In a screwdriving fixture, a plastic drone arm 7 mm thick lies on a flat nest, and this stop sets how far forward it goes when an operator pushes it in with up to 20 N. Take the datum on the nest's face and centre line, with x to the right and y toward the arm: the arm's front edge is a 9 mm flat at y 6.1, its root is 24 mm wide from y 8.2 to 19, and the nest ends at y −6. The stop is held by M3 screws into the nest at x −18 and −25.5, y 12.5, and a post screw with a 7.6 mm head recess at x −23, y 3 has to stay within reach of a key. Four hundred a year are wanted, and the arms must not be scratched.

Acetal doesn't scratch a plastic arm and mills cleanly. The fixture changes with the product, so a mould isn't worth making, and the piece is milled from block in two set-ups.

A bar 28 mm wide stands across the centre line with its face at y 6, 0.1 mm short of the arm. It is 12 mm high, 5 mm above the arm, so the arm finds it without looking.

The screws lie beside the root, so an ear 8 mm high runs round to them. It bends in an L past the post screw and clears its recess by 0.7 mm on both sides, and it stays 1 mm off the root. Its neck is 5.5 mm wide: 20 N at 15.8 mm gives about 8 MPa, little for acetal. The inner corner where the ear meets the bar's end, at x −14, y 1, has a radius of 1.7 mm, like the ear's other two inner corners: an end mill can't cut a sharp one from above, and a 3 mm mill gets round this.

Counterbores 3.5 mm deep sink the screw heads and leave 4.5 mm under them.

The model, in build123d:

```python
"""Left stop."""

import math
from build123d import *

CUT = Mode.SUBTRACT


def both(size, middle=0):
    return (middle - size, middle + size)


CLEARANCE = {3: 3.4, 4: 4.5, 5: 5.5, 6: 6.6, 8: 9}
COUNTERBORE = {3: 6.1, 4: 7.6, 5: 9.3, 6: 11}
LOCATOR_H = 8
STOP_SCREWS = [(18, 12.5), (25.5, 12.5)]
BASE = Pos(0, 0, 0)
HOLE_TABLE = []  # every hole of the pieces built so far, as on a drawing


def along(way):
    return Vector(*[(axis == way[1]) * (1 if way[0] == "+" else -1) for axis in "XYZ"])


def point(axis, level, uv):
    return Vector(*uv[:"XYZ".index(axis)], level, *uv["XYZ".index(axis):])


def facing(way, level, uv):
    """The place at (u, v) on that level whose z points that way."""
    return Plane(point(way[1], level, uv), x_dir=(0, 1, 0) if way[1] == "X" else (1, 0, 0), z_dir=along(way)).location


def plane(axis, level):
    return {"X": Plane.YZ.offset(level), "Y": Plane.XZ.offset(-level), "Z": Plane.XY.offset(level)}[axis]


def outline(corners):
    """A sketch through corners (u, v) or (u, v, radius)."""
    turn = sum(a[0] * b[1] - a[1] * b[0] for a, b in zip(corners, corners[1:] + corners[:1]))
    with BuildSketch() as sketch:
        Polygon(*[c[:2] for c in (corners if turn > 0 else corners[::-1])], align=None)
        for u, v, r in [c for c in corners if len(c) > 2 and c[2]]:
            fillet(sketch.vertices().sort_by_distance((u, v, 0))[0], r)
    return sketch.sketch


def oblong(us, vs, r=0):
    return [(us[0], vs[0], r), (us[1], vs[0], r), (us[1], vs[1], r), (us[0], vs[1], r)]


def prism(axis, section, span, mode=Mode.ADD):
    """Extrudes a sketch, or the outline through corners, over a span of that axis."""
    sketch = outline(section) if isinstance(section, list) else section
    extrude(plane(axis, min(span)) * sketch, amount=max(span) - min(span), dir=along("+" + axis), mode=mode)


def block(xs, ys, zs, r=0, mode=Mode.ADD):
    prism("Z", oblong(xs, ys, r), zs, mode)


def turned(profile):
    """The solid that a profile (radius, z) sweeps about z."""
    with BuildPart() as body:
        with BuildSketch(Plane.XZ):
            add(outline(profile))
        revolve(axis=Axis.Z)
    return body.part


def cut_holes(profile, places):
    cutter = turned([(0, 0), *profile])
    add([cutter.moved(place) for place in places], mode=CUT)


def sink(way, level, points, profile, frame, **sizes):
    places = [frame * facing(way, level, uv) for uv in points]
    cut_holes(profile, places)
    plain = dict(counterbore=None, countersink=None, fit=False, flat=False)
    HOLE_TABLE.extend({"at": place.position, "way": Plane(place).z_dir, **plain, **sizes} for place in places)


def drill_point(d):
    return d / 2 / math.tan(math.radians(59))


def drill(way, level, points, d, depth, blind=False, counterbore=None, countersink=None, fit=False, flat=False, frame=BASE):
    """Holes that start on the level and run that way. counterbore: (diameter, depth); fit: reamed or bored; flat: with a flat floor."""
    mouth = [(d / 2, 0)]
    if counterbore:
        mouth = [(counterbore[0] / 2, 0), (counterbore[0] / 2, counterbore[1]), (d / 2, counterbore[1])]
    elif countersink:
        mouth = [(countersink / 2, 0), (d / 2, (countersink - d) / 2)]
    end = [(d / 2, depth), (0, depth + (drill_point(d) if blind and not flat else 0))]
    sink(way, level, points, mouth + end, frame, d=d, depth=depth, blind=blind or flat, counterbore=counterbore, countersink=countersink, fit=fit, flat=flat)


def clear(way, level, points, thread, depth, sunk=0, cone=False, frame=BASE):
    """Clearance holes for screws, counterbored so deep or countersunk."""
    drill(way, level, points, CLEARANCE[thread], depth, counterbore=sunk and (COUNTERBORE[thread], sunk), countersink=cone and 2.24 * thread, frame=frame)


hand = -1

with BuildPart() as stop:
    block(both(14), (-4, 6), (0, 12), 1.5)
    ear = [(9, -2), (14, -2), (14, 1, 1.7), (18.5, 1, 1.5), (18.5, 7.5, 1.7), (30, 7.5, 1.5), (30, 17.5, 1.5), (13, 17.5, 1.5), (13, 6, 1.7), (9, 6)]
    prism("Z", [(hand * x, *rest) for x, *rest in ear], (0, LOCATOR_H))
    clear("-Z", LOCATOR_H, [(hand * x, y) for x, y in STOP_SCREWS], 3, LOCATOR_H, sunk=3.5)

result = stop.part
```
